An unmanned load carrier has a narrow lower hull, and this part closes it below and at both ends. Heights are from the ground, lengths from mid-hull. The hull's two side plates have inner faces 470 mm apart and are welded to it all along. Its upper ends meet a floor sheet at 715 mm, with their outer faces at 725 mm to front and rear. Two 60 kg battery packs stand on cross bars whose undersides are at 254 mm. At each end, two lugs are welded on, 181 mm to either side of the middle, with their pins 325 mm high and 734 mm out; one may pull outward with 12.3 kN and has a rib behind it. A nose plate is held on the front by four M8 bolts, 195 mm to each side, at 580 and 665 mm. Nothing may hang below 230 mm. It meets rocks, mud and hosing; 30 are needed a year.

The hull must be tight, so I want few seams: floor and both ends are one sheet, laser cut and folded four times. It is 4 mm 5052-H32, which folds and welds well, with 6 mm inside radii.

The floor is 1,310 mm long from corner to corner, with its underside at 250 mm and its top at 254, where the battery bars lie. From there each end rises to 410 mm, leaning 24 degrees out from the vertical, then runs straight up to 715. The slope cuts away the low corner that would strike rising ground first, and gives the lugs a face close behind their pins. It is too steep for the hull to ride up on a fixed rock: even without friction each newton of lift takes 160/70 = 2.3 N of push, and with friction above 70/160 = 0.44 it doesn't slide up at all.

At 470 mm wide, the sheet fits between the side plates, so each long seam is a plain fillet. The only holes are four of 9 mm in the front, for the nose plate. The lugs' pull shouldn't be left to 4 mm sheet alone; the ribs behind it carry that on.

The model, in FreeCAD:

```python
"""Belly."""

import math

import FreeCAD as App
import Part
from FreeCAD import Vector


def both(*spots): return [(s * x, y) for x, y in spots for s in (1, -1)]


def symmetric(*half): return [*half, *((-x, *rest) for x, *rest in reversed(half))]


CLEAR = {3: 3.4, 4: 4.5, 5: 5.5, 6: 6.6, 8: 9, 10: 11, 12: 13.5, 16: 17.5}  # ISO 273 clearance holes
BEND_R = 1.5  # inside bend radius, in thicknesses
TUB_X, TUB_Y, TUB_T, BELLY_T = 240, 725, 5, 4
BELLY_Z = 250
BELLY_Y = 655
KNEE_Z = 410
TUB_IN = TUB_X - TUB_T
NOSE_BOLTS = both((195, 580), (195, 665))
FLOOR_Z = 715


def outline(*corners):
    """A polygon with each corner rounded to the radius that is listed with it."""
    bends = []
    for i, (spot, radius) in enumerate(corners):
        if not radius:
            bends.append((spot,))
            continue
        u = (corners[i - 1][0] - spot).normalize()
        v = (corners[(i + 1) % len(corners)][0] - spot).normalize()
        half = u.getAngle(v) / 2
        reach = radius / math.tan(half)
        middle = spot + (u + v).normalize() * (radius / math.sin(half) - radius)
        bends.append((spot + u * reach, middle, spot + v * reach))
    edges = []
    for last, bend in zip([bends[-1], *bends], bends):
        edges.append(Part.LineSegment(last[-1], bend[0]).toShape())
        if len(bend) == 3:
            edges.append(Part.Arc(*bend).toShape())
    return Part.Face(Part.Wire(edges))


def folded(line, t):
    """The section of a folded sheet, in the YZ plane: one face along line, the metal to its left."""
    spots = [Vector(0, y, z) for y, z in line]
    ways = [(b - a).normalize() for a, b in zip(spots, spots[1:])]
    near, far = [], []
    for spot, a, b in zip(spots, [ways[0], *ways], [*ways, ways[-1]]):
        turn = a.cross(b).x
        radii = (0, 0) if abs(turn) < 1e-9 else ((BEND_R + 1) * t, BEND_R * t)[::1 if turn > 0 else -1]
        other = spot + Vector(1, 0, 0).cross(a + b) * (t / (1 + a.dot(b)))
        near.append((spot, radii[0]))
        far.append((other, radii[1]))
    return outline(*near, *reversed(far))


def tub_line():
    """The lower hull seen from the side."""
    return symmetric((BELLY_Y, BELLY_Z), (TUB_Y, KNEE_Z), (TUB_Y, FLOOR_Z))


def make_belly():
    line = tub_line()
    section = folded(line[3:] + line[:3], BELLY_T)
    section.translate(Vector(-TUB_IN, 0, 0))
    belly = section.extrude(Vector(2 * TUB_IN, 0, 0))
    holes = [Part.makeCylinder(CLEAR[8] / 2, BELLY_T + 2, Vector(x, -TUB_Y - 1, z), Vector(0, 1, 0))
             for x, z in NOSE_BOLTS]
    return belly.cut(holes)


result = make_belly()
Part.show(result)
```
